Inside each side rail of a small belt conveyor, a slider holds one end of the idler roller's fixed shaft and is drawn along by an M10 bolt to tighten the belt. The rail's cavity is 36 mm wide and 16 mm high at its sides; the bolt runs along its centreline, and the shaft's 12 mm pin comes in through one side wall, at right angles to the bolt, ending 7 mm short of that centreline. It passes the wall in a 15 mm sleeve, through a slot 15.6 mm high that starts 22 mm inward of the pin's centre and runs out at the rail's end, 37 mm beyond it. The belt pulls the pin with 700 N, away from the bolt's head; the slider must travel 14 mm inward and 11 mm outward, and the need is 400 a year.

The pin and the bolt don't meet: the pull enters the block at one side and leaves at its middle, about 12 mm away. That turns it with 700 × 12 = 8.4 N m, its bolt end toward the slot. I make the block 36 mm long for the cavity's walls to hold it straight. With a slot that runs out at the rail's end they can't: beside the block it leaves no wall, the 15.4 mm block passes through its 15.6 mm, and the turning falls on the pin. So I ask the rail's designer to stop the slot 18 mm short of the rail's end, and the block needs a rail cut that way. The sleeve keeps its full travel, and with the pin 37 mm from the rail's end the block's last 7 mm bear on wall; further in, the belt goes slack. The block has 1 mm of play across the cavity, so it turns 1/36 = 0.028 rad before both walls bear. In a pocket of 12.2 mm the pin, 10.5 mm deep, would jam at 0.2/10.5 = 0.019 rad; I make the pocket 12.5 mm wide, and the pin stays free up to 0.5/10.5 = 0.048 rad. The walls then hold the block with about 8.4/0.0325 = 260 N.

It is 35 mm wide and 15.4 mm high, which leaves 0.5 and 0.3 mm of play on each side to slide. The M10 thread runs through its whole length, so the bolt keeps its hold over the full travel.

The pin's pocket is 12.5 mm wide and 11 mm deep, and stops 1.5 mm before the thread. Above and below the pocket only 1.45 mm of metal remains. If those two webs alone took the pull, they would see 700/(2 × 1.45 × 11) = 22 MPa, which 6061-T6 stands easily.

With features on two faces at right angles, the block is milled, then tumbled.

The part in FreeCAD (millimetres):

```python
"""Tension block. Slides in the rail's cavity; the idler's shaft enters at the origin, from -x."""

import FreeCAD as App
import Part
from FreeCAD import Vector

PIN_PLAY = 0.5  # the block turns a little before the cavity's walls hold it, and the pin must stay free
IDLER_D = 12
TENSIONER, TENSIONER_EYE, TENSIONER_POCKET = (35, 36, 15.4), 10, 11


w, length, h = TENSIONER
block = Part.makeBox(w, length, h, Vector(0, -TENSIONER_EYE, -h / 2))
pocket = Part.makeCylinder((IDLER_D + PIN_PLAY) / 2, TENSIONER_POCKET, Vector(0, 0, 0), Vector(1, 0, 0))
block = block.cut(pocket)
hole = Part.makeCylinder(10 / 2, length + 2, Vector(w / 2, -TENSIONER_EYE - 1, 0), Vector(0, 1, 0))
block = block.cut(hole)

result = block
Part.show(result)
```
